Customers bolt their tools to this plate, the last piece of a robot arm. It hangs from a force sensor.

Heights are measured from the tool face towards the arm:
- Tool side to ISO 9409-1-50-4-M6: 63 mm outside, 31.5 H7 recess, four M6 on a 50 mm circle (at 45° and every 90°), a 6 H7 pin hole on the same circle at 270°.
- The sensor's ring lies at height 9.5 mm. It is 41.4 mm inside and 58.6 mm outside, and is held by four M3 screws at radius 25 mm (30° and every 90°) and a 4 mm dowel at radius 25 mm, 60°.
- A fixed housing surrounds the plate. Its bore is 60.4 mm and its end is at height 6.2 mm. The plate moves slightly under load and must never touch it.
- The gap to that bore must be sealed to IP54 by something soft.
- Load: 3 kg and 12 Nm of tilt. Tools are changed often.

Volume: 2,000 a year.

Tools will be bolted on again and again, so thread strength decides the material: 7075-T6, turned and drilled. Threads through the full 9.5 mm would let a long tool screw reach the sensor's ring and force it off its M3 screws. The M6 threads therefore end at 8.5 mm, and only their 5 mm core holes go on to the ring: a longer screw jams before it gets there. These threads are milled, because a tap's tapered lead would cut on through the last millimetre. A jammed screw feels tight but leaves the tool loose. Tool screws may therefore enter the plate by 8 mm at most, which leaves 0.5 mm for their length tolerance, and the customer's manual must say so.

The standard fixes the outer face. On the arm's side, a boss 0.6 mm high fits the sensor ring's inside and centres it. The dowel hole sets its angle. The recess is 6 mm deep and leaves a closed floor of 4.1 mm.

The 63 mm rim is 5.8 mm high, which leaves 0.4 mm to the housing's end. Above it the spigot is 59.8 mm across, 0.3 mm clear all round. An O-ring of 58 × 1.5 mm in a groove 2 mm wide seals this gap and gives way under load. The M6 holes lead past it to the sensor's ring, so flange sealant between ring and plate must close them.

The groove's floor is at radius 29 mm and the M6 threads reach 28 mm, so 1 mm of wall remains. That is thin, and the price of sealing inside a 63 mm face.

The part in CadQuery (millimetres):

```python
"""Tool plate. Z points towards the arm and starts at the last joint's seam, so the tool face lies at Z = -46.1."""

import cadquery as cq

TOOL_REACH = 92.1
SLIP = 0.02
DOWEL_PRESS = 0.02
LEAD_IN = 0.4
PITCH = {2: 0.4, 2.5: 0.45, 3: 0.5, 4: 0.7, 5: 0.8, 6: 1, 8: 1, 16: 1.5}
RUN_OUT = 3  # pitches of drilled hole under a blind thread

SMALL_R = 31.5  # barrel
SMALL_OUT = 46  # output seam to the side port's axis
TOOL_L = TOOL_REACH - SMALL_OUT
ISO_BOLT_R, ISO_RECESS_D, ISO_RECESS_H, ISO_PIN_D, ISO_PIN_DEPTH = 25, 31.5, 6, 6, 6
ISO_THREAD = 8.5  # milled, not tapped: its end stops a long tool screw before the sensor's ring
PLATE_RIM = 5.8
PLATE_T = 9.5
TOOL_ROOM_R = 30.2
O_RING = (58, 1.5)
SENSOR_WINDOW_R = 20.7
SENSOR_SCREW_START = 30
LOCATOR_D = 4
LOCATOR_SEAT = 4.5
RIM_LOCATOR = (ISO_BOLT_R, 60)

PLATE_TOP = PLATE_T - TOOL_L
O_RING_Z = PLATE_RIM - TOOL_L + 1.9
SPIGOT_R = TOOL_ROOM_R - 0.3


def tap(part, face, start, d, depth):
    """Four threaded holes on the bolt circle, each with its core hole running on below the thread."""
    for size, deep in ((d, depth), (d - PITCH[d], depth + RUN_OUT * PITCH[d])):
        part = part.copyWorkplane(face).polarArray(ISO_BOLT_R, start, 360, 4).hole(size, deep)
    return part


# Both planes point out of the material; the tool face's local Y runs along -Y
tool_face = cq.Workplane(cq.Plane(origin=(0, 0, -TOOL_L), xDir=(1, 0, 0), normal=(0, 0, -1)))
top_face = cq.Workplane("XY", origin=(0, 0, PLATE_TOP))

# Rim, spigot and sensor window
plate = (
    cq.Workplane("XY", origin=(0, 0, -TOOL_L))
    .circle(SMALL_R)
    .extrude(PLATE_RIM)
    .faces(">Z")
    .edges()
    .chamfer(0.3)
    .faces(">Z")
    .workplane()
    .circle(SPIGOT_R)
    .extrude(PLATE_T - PLATE_RIM)
    .faces(">Z")
    .edges()
    .chamfer(0.3)
    .faces(">Z")
    .workplane()
    .circle(SENSOR_WINDOW_R - SLIP)
    .extrude(0.6)
)

# Tool recess
plate = (
    plate.copyWorkplane(tool_face)
    .circle(ISO_RECESS_D / 2)
    .cutBlind(-ISO_RECESS_H)
    .faces("<Z")
    .edges()
    .chamfer(0.5)
)

# O-ring groove
groove = (
    cq.Workplane("XY", origin=(0, 0, O_RING_Z - 1))
    .circle(SMALL_R)
    .circle(O_RING[0] / 2)
    .extrude(2)
)
plate = plate.cut(groove)

plate = tap(plate, tool_face, 45, 6, ISO_THREAD)  # the core holes go through
plate = (
    plate.copyWorkplane(tool_face)
    .pushPoints([(0, ISO_BOLT_R)])
    .cskHole(ISO_PIN_D, ISO_PIN_D + 2 * LEAD_IN, 90, ISO_PIN_DEPTH)
)
plate = tap(plate, top_face, SENSOR_SCREW_START, 3, 5)
plate = (
    plate.copyWorkplane(top_face)
    .polarArray(RIM_LOCATOR[0], RIM_LOCATOR[1], 360, 1)
    .hole(LOCATOR_D - DOWEL_PRESS, LOCATOR_SEAT)
)

result = plate
```
